- Presses the top of a rubber curtain evenly against a steel lip at a mill's inlet.
- Datum: middle of the lip's upper edge. The lip is plumb, 3 mm thick, 476 mm wide and 45 mm deep.
- Threads in the lip: four M6, at ±70 and ±210 mm, 28 mm below the datum.
- The rubber is 3 mm thick and as wide as the lip. It starts 13 mm below the datum, and its slits begin at 63 mm.
- Screws: M6 × 10 with button heads 10.5 mm across, put in from outside.
- Chips tug at the curtain all day, and the rubber is replaced now and then.
- Dry, dusty air; 60 a year.

Screw heads alone would let the rubber tear out between the screws, which are 140 mm apart. A flat bar over the full 476 mm spreads their grip.

It is 30 × 3 mm S235, sawn from stock, drilled and painted. Centred on the screws, it covers the rubber from its top edge at 13 mm down to 43 mm. It ends just above the lip's lower edge and leaves the slit strips free to bend.

The thickness suits the screws: 3 mm of bar, 3 mm of rubber and 3 mm of lip make 9 mm, so a 10 mm screw fills the whole thread. The four holes are 6.6 mm, with 28 mm from the outer ones to the bar's ends.

CAD program (CadQuery, mm):

```python
"""Flap clamp.

The origin is the bar's middle, 28 mm below the datum and 4.5 mm out from the lip's face.
x points up, y away from the lip and z along it.
"""

import cadquery as cq

M6, M8, M10, M16 = 6, 8, 10, 16
CLEAR = {M6: 6.6, M8: 9, M10: 11, M16: 17.5}
LIP_W = 476
FLAP_CLAMP, FLAP_SCREWS = (30, 3), [(140 * (k - 1.5), -28) for k in range(4)]


def flat_bar(width, thickness, length, holes=(), d=0, x=0):
    bar = cq.Workplane("XY").box(width, thickness, length)
    if holes:
        cutter = (
            cq.Workplane("XZ")
            .pushPoints([(x, z) for z in holes])
            .circle(d / 2)
            .extrude(thickness, both=True)
        )
        bar = bar.cut(cutter)
    return bar


result = flat_bar(*FLAP_CLAMP, LIP_W, [x for x, _ in FLAP_SCREWS], CLEAR[M6])
```
